Please design the fixed half of a caster's swivel. All heights run down from the underside of the steel beam it hangs from.

The beam is 6 mm thick, with four 9 mm holes at 60 across × 80 fore and aft, centred on the swivel axis, and a 24 mm hole in the middle. The swivel bearing is a sealed double-row type, 12 × 32 × 15.9, and its top must meet the beam. From below, the fork's 25 mm neck rises to the bearing, ending in an 18 mm nose under the inner ring. The fork's highest corners sweep round at 26 down, 38 mm from the axis.

The wheel pushes up with 320 N, up to 65 mm off the axis. When the robot is lifted, the caster hangs from this part. It works in dust and spray. 120 a year.

The bearing needs a bore, a shoulder and a flat top that are true to each other, which sheet can't give. I mill the part from 6061-T6 plate and black anodise it.

The top is a flange of 85 × 100 × 10 with four M8 threads right through, so the screws drop in from above the beam and no nuts are needed beside the fork. Below it a 48 mm boss leaves 8 mm of wall round the bearing. It ends 24 down, 2 mm above the sweeping fork.

The bore is 31.98 for a light press, and 15.9 deep, so the bearing ends flush and the beam closes it in. Under load the outer ring pushes up against the beam. With the robot lifted it rests on the shoulder, which is 8.1 thick. The opening through the shoulder is 26, half a millimetre clear of the neck all round.

The off-centre load makes 21 N m. Over the 60 mm screw spacing that is 350 N, shared by two M8.

The model, in CadQuery:

```python
"""Swivel housing. Caster plate 100 x 85, four M8 at 80 x 60. The bearing lies between a shoulder and the beam.

z runs up from the floor, and the beam's underside lies at z = 184; x is across, y fore and aft, from the swivel axis.
"""

import cadquery as cq

TUBE = 25
RAIL_Z = 159
BEAM_Z = RAIL_Z + TUBE
N7 = 0.02  # a bearing's seat lies this far under its outer ring
SWIVEL_BEARING, SWIVEL_Z, CASTER_PLATE, CASTER_BOLTS = (12, 32, 15.9), 160, (85, 100, 10), (60, 80)
CROWN_NECK = (25, 18, 1.5)

w, length, t = CASTER_PLATE

# plate and bearing boss
housing = (
    cq.Workplane("XY", origin=(0, 0, BEAM_Z - t))
    .rect(w, length)
    .extrude(t)
    .edges("|Z")
    .fillet(10)
    .faces("<Z")
    .workplane()
    .circle(48 / 2)
    .extrude(BEAM_Z - t - SWIVEL_Z)
)

# bearing seat with a 0.5 mm lead-in, and the neck's way through the shoulder
housing = (
    housing.faces(">Z")
    .workplane()
    .cboreHole(CROWN_NECK[0] + 1, SWIVEL_BEARING[1] - N7, SWIVEL_BEARING[2])
    .faces(">Z")
    .edges(cq.selectors.RadiusNthSelector(-1))
    .chamfer(0.5)
)

# caster bolts
housing = (
    housing.faces(">Z")
    .workplane()
    .rarray(*CASTER_BOLTS, 2, 2)
    .hole(8, t)
)

result = housing
```
